This box holds a door lock's release parts behind the door and insulates live wiring (UL 94 V-0). 20,000 a year. Heights run from the lock cylinder's axis, depths from the door's face. It must pass a 25 mm wide cut-out, between clamps 25 down and 50.5 up.

- Mounting: four M4 screws, 8.3 aside, 20.8 down and 45.8 up, onto posts 7.4 across, ending 7 behind.
- Cylinder: sweeps radius 9.3, to 17.3 behind.
- Bolt: 5 wide, rear face 8.8 behind, slides 5 upward from 5.2 up. Its stem, 5 x 3, lies 23.5 behind; a 7 mm spring bears 39.9 up. A fixed pad, 5 wide, 12 to 17 up, reaches 1.8 behind to bear the bolt's front.
- Solenoid: 30 long, 16 wide, 14 deep, from 10.4 down, front 19.1 behind. Its front end edges are rounded 1.2.
- Board: 18.6 x 23 x 1.2, on edge, 5.1 aside, centred 30.1 up, from 1.8 behind.
- Cable: grommet 9 mm, neck 6, 28.5 behind, lower end.
- Lamp: two 1.2 mm wires leave at the upper end, 1.8 aside, and run forward outside the box.
- Lid: closes the rear at 30, and at 27 above 22 up.

Insulation, V-0 and this many seats in one part point to injection moulding in PA6-GF30 V0. Walls are mostly 1.8 mm, the floor of the cylinder's pocket 1.4 mm, with 0.6 degree draft, and the box is 24 mm wide, 0.5 mm a side inside the cut-out.

The cylinder gets a pocket of its own, 17.7 mm deep, which shuts it off from the wiring except where the bolt enters. That window leans 3 degrees, so the two mould halves form it and no slide is needed.

A sill 0.2 mm behind the bolt guides it over its stroke. Further up, a yoke holds the stem and takes the spring. Ribs at both ends locate the solenoid, and two slots hold the board on edge.

The screws run through corner bosses that sit on the posts. Corners between walls, floor and ribs have a 0.9 mm radius, because glass-filled nylon cracks from sharp ones; the seats cut into them stay square.

The model, in CadQuery:

```python
"""Housing: x aside, y up, z forward from the door's face; y = 0 lies 48.5 below the cylinder's axis."""

import math
import cadquery as cq

SIDES = (1, -1)
CORE_DRAFT = 2
MOULD_DRAFT = 0.6
WALL = 1.8
LOCK_Y = 48.5  # the cylinder's axis
WINDOW_W, WINDOW_Y = 20.2, (38, 60)
POST_Z = -7
BOLT_W = 5
BOLT_Z = (-1.9, -8.8)
BOLT_PLAY = 0.2
STEM_Z = -23.5
STEM_T = 3
BOX_W, BOX_Y, BOX_R = 24, (24, 98), 3
SEAM = [(-10, -30), (67.5, -30), (70.5, -27), (110, -27)]  # y and z of the joint
SCREW_X = 8.3
SCREW_Y = (94.3, 27.7)
SCREW_HOLE = 4.4
CORNER = 7.8  # the square that a corner screw takes
ROOT_R, SHUT_OFF = WALL / 2, 5  # the housing's inside corners, and the lean of steel that shuts on steel
POCKET_W, POCKET_Y, POCKET_Z = WINDOW_W, (WINDOW_Y[0], 59), -17.7
SILL_Y, SOLENOID_Z = 66, POCKET_Z - 1.4  # the sill carries the bolt over its whole stroke
GUIDE_W, RIB_Z = BOLT_W + 2 * BOLT_PLAY, -25
YOKE_W = 12
YOKE_Y = (88.2, 91.4)
YOKE_Z = -26.4
TONGUE_W, TONGUE_Z, WIRE_X, WIRE_D = 7.6, -28.8, 1.8, 1.2
CABLE_Z = -28.5
GROMMET_HOLE = 6
GROMMET_D = 9
SOLENOID_L = 30
SOLENOID_W = 16
SOLENOID_Y = POCKET_Y[0] + 0.05
BOARD_L = 18.6
BOARD_T = 1.2
BOARD_X = -5.1
BOARD_Y = 78.6


def draw(outline, x, y, z0, z1, draft):
    """Extrudes an outline from z0 to z1; it narrows on the way by the draft."""
    plane = cq.Plane(origin=(x, y, z0), xDir=(1, 0, 0), normal=(0, 0, z1 - z0))
    return cq.Workplane(plane).placeSketch(outline).extrude(abs(z1 - z0), taper=draft)


def pad(xs, ys, z0, z1, draft=MOULD_DRAFT, r=0):
    """A drafted block; a number for xs is a centred width."""
    x0, x1 = xs if isinstance(xs, tuple) else (-xs / 2, xs / 2)
    outline = cq.Sketch().rect(abs(x1 - x0), abs(ys[1] - ys[0]))
    if r:
        outline = outline.vertices().fillet(r)
    return draw(outline, (x0 + x1) / 2, sum(ys) / 2, z0, z1, draft)


def peg(x, y, d, z0, z1, draft=MOULD_DRAFT):
    """A drafted boss or core pin."""
    return draw(cq.Sketch().circle(d / 2), x, y, z0, z1, draft)


def corners(size, reach=13):
    """The four squares of the corner screws, from `size` inside the box to x = reach."""
    out = reach - BOX_W / 2
    ends = ((BOX_Y[1] - size, BOX_Y[1] + out), (BOX_Y[0] - out, BOX_Y[0] + size))
    return [((s * (BOX_W / 2 - size), s * reach), ys) for s in SIDES for ys in ends]


def grown(ys, by):
    return ys[0] - by, ys[1] + by


def is_interior(edge, body):
    """Whether an edge is an inside corner of the body."""
    middle = edge.positionAt(0.5)
    a, b = [face.normalAt(middle) for face in edge.ancestors(body, "Face")]
    return a.getAngle(b) > 0.1 and body.isInside(middle + (a - b) * 0.01)


SCREWS = [(s * SCREW_X, y) for y in SCREW_Y for s in SIDES]
ROOM_Y = (BOX_Y[0] + WALL, BOX_Y[1] - WALL)

deep, rib_y, inner = SEAM[0][1], SOLENOID_Y + SOLENOID_L + 0.25, BOX_W / 2 - 1
ribs = [((POCKET_Y[0] - WALL, SOLENOID_Y + 0.15), SOLENOID_Z), ((rib_y - 0.15, rib_y + WALL), -WALL)]  # each with the floor of its gap

housing = pad(BOX_W, BOX_Y, deep, 0, r=BOX_R)
housing = housing.cut(pad(BOX_W - 2 * WALL, ROOM_Y, deep, -WALL, r=BOX_R - WALL))

# the cylinder's pocket, the bolt's sill and yoke, and a rib at each end of the solenoid
housing = (
    housing.union(pad(2 * inner, grown(POCKET_Y, WALL), -WALL, SOLENOID_Z))
    .union(pad(GUIDE_W + 2 * WALL, (POCKET_Y[1], SILL_Y + 0.05), -WALL, BOLT_Z[1] - BOLT_PLAY - WALL))
    .union(pad(YOKE_W, YOKE_Y, -WALL, YOKE_Z))
)
for ys, _ in ribs:
    housing = housing.union(pad(2 * inner, ys, -WALL, RIB_Z))

# corner bosses over the posts
housing = housing.union(pad(2 * inner, YOKE_Y, -WALL, POST_Z - WALL))
for xs, ys in corners(CORNER + 1.3, inner):
    housing = housing.union(pad(xs, ys, -WALL, POST_Z - WALL, r=1))
for xs, ys in corners(CORNER - 0.4, inner):
    housing = housing.union(pad(xs, ys, POST_Z - WALL, deep, r=0.4))
body = housing.val()
housing = housing.edges().filter(lambda e: is_interior(e, body)).fillet(ROOT_R)

# ways for plunger and bolt, and seats for solenoid, grommet and board
for ys, floor in ribs:
    lean = (floor - RIB_Z) * math.tan(math.radians(MOULD_DRAFT))  # the gap is widest at the rib's edge
    housing = housing.cut(pad(GUIDE_W + 2 * lean, grown(ys, ROOT_R + 0.1 + lean), RIB_Z, floor))
housing = housing.cut(pad(GUIDE_W + 0.1, grown(YOKE_Y, 1), YOKE_Z, STEM_Z + STEM_T / 2 + BOLT_PLAY))
for s in SIDES:
    housing = housing.union(
        pad((s * (SOLENOID_W / 2 + 0.1), s * inner), (LOCK_Y, LOCK_Y + 1.3), SOLENOID_Z, SOLENOID_Z - 3)
    )
housing = housing.cut(pad(GROMMET_D + 0.2, (ROOM_Y[0], ROOM_Y[0] + 1), deep, CABLE_Z + GROMMET_D / 2))
end = BOARD_Y + BOARD_L / 2
housing = housing.union(pad((-inner, BOARD_X + 1.7), (end - 1, BOX_Y[1] - CORNER), -WALL / 2, POST_Z - WALL + 0.5))
for xs, ys in corners(CORNER):
    housing = housing.cut(pad(xs, ys, 0, POST_Z, r=1.5))
for x, y in SCREWS:
    housing = housing.cut(peg(x, y, SCREW_HOLE + 0.4, deep, POST_Z))
housing = housing.cut(
    pad((BOARD_X - BOARD_T - 0.8, BOARD_X + 0.3), (end - BOARD_L - 0.3, end + 0.3), RIB_Z, -WALL)
)
housing = housing.cut(pad(POCKET_W, POCKET_Y, 0, POCKET_Z, r=1.5).faces("<Z").edges().fillet(ROOT_R))

# the bolt's window, shut off between the mould's halves, so it needs no slide
housing = housing.cut(pad(GUIDE_W + 1, (POCKET_Y[1] - 1, SILL_Y + 1.6), 0, BOLT_Z[1] - BOLT_PLAY, 3))

# the stepped joint, with the tongue and grooves for the lamp's wires
joint = (
    cq.Workplane("YZ")
    .polyline([*SEAM, (SEAM[-1][0], -40), (SEAM[0][0], -40)])
    .close()
    .extrude(30, both=True)
)
housing = housing.cut(joint).union(pad(TONGUE_W, (ROOM_Y[1], BOX_Y[1] - 0.05), SEAM[-1][1], TONGUE_Z))
for s in SIDES:
    housing = housing.cut(peg(s * WIRE_X, BOX_Y[1], WIRE_D + 0.9, 0, TONGUE_Z))
for s in SIDES:
    housing = housing.cut(
        pad(
            (s * (WIRE_X - WIRE_D / 2), s * (WIRE_X + WIRE_D / 2)),
            (ROOM_Y[1] - 1, BOX_Y[1] + 1),
            TONGUE_Z,
            TONGUE_Z + WIRE_D - 0.1,
            CORE_DRAFT,
        )
    )

# the grommet's seat, which widens toward its mouth
r, lean = GROMMET_HOLE / 2, abs(deep - CABLE_Z) * math.tan(math.radians(SHUT_OFF))
notch = (
    cq.Workplane("XZ", origin=(0, BOX_Y[0] - 1, 0))
    .moveTo(-r, CABLE_Z)
    .threePointArc((0, CABLE_Z + r), (r, CABLE_Z))
    .lineTo(r + lean, deep)
    .lineTo(-r - lean, deep)
    .close()
    .extrude(-WALL - 2)
)
housing = housing.cut(notch)

result = housing
```
